An air cylinder in a slab lifter has to swing about an axis 43 mm in front of its head, and this part joins the head to the two 10 mm steel ears that hold the pivots. The head is 110 mm square, with M10 threads on an 89 mm square and a central nose of 55 mm diameter, 30 mm long; the ears stand 43 to 53 mm either side of the centre, with feet 52 mm wide. The cylinder pushes with 4.7 kN, which pulls this part off the head, and 150 are needed a year.

Pushing the rod drives the cylinder backwards, so the four screws work in tension at 4.7 / 4 = 1.2 kN each. I use 10 mm S355, the thickness of the ears, so the weld joins equal plates.

The ears stand almost in line with the screws, which keeps the bending short. Each screw pulls 18.5 mm beyond the end of an ear's foot. Two-dimensionally that is 22 N m on a strip about 45 mm wide, or 29 MPa.

The outline follows the head: 110 mm square with 10 mm corners. The centre hole is 55.5 mm, so the nose locates the plate with 0.25 mm all round. The screw holes are 10.5 mm.

Laser cutting gives the outline and the large hole without tooling. The screw holes are drilled in a jig, and the plate is zinc plated after welding.

CAD program (CadQuery, mm):

```python
"""Trunnion plate."""

import cadquery as cq

PLATE_T = 10  # the usual steel plate
CAP_W = 110
TIE = 44.5
NOSE_D = 55

plate = (
    cq.Workplane("XY")
    .rect(CAP_W, CAP_W)
    .extrude(PLATE_T)
    .edges("|Z")
    .fillet(10)
    .cut(cq.Workplane("XY").circle(NOSE_D / 2 + 0.25).extrude(PLATE_T))
    # the ISO 15552 bolt square
    .cut(cq.Workplane("XY").rarray(2 * TIE, 2 * TIE, 2, 2).circle(10.5 / 2).extrude(PLATE_T))
)

result = plate
```
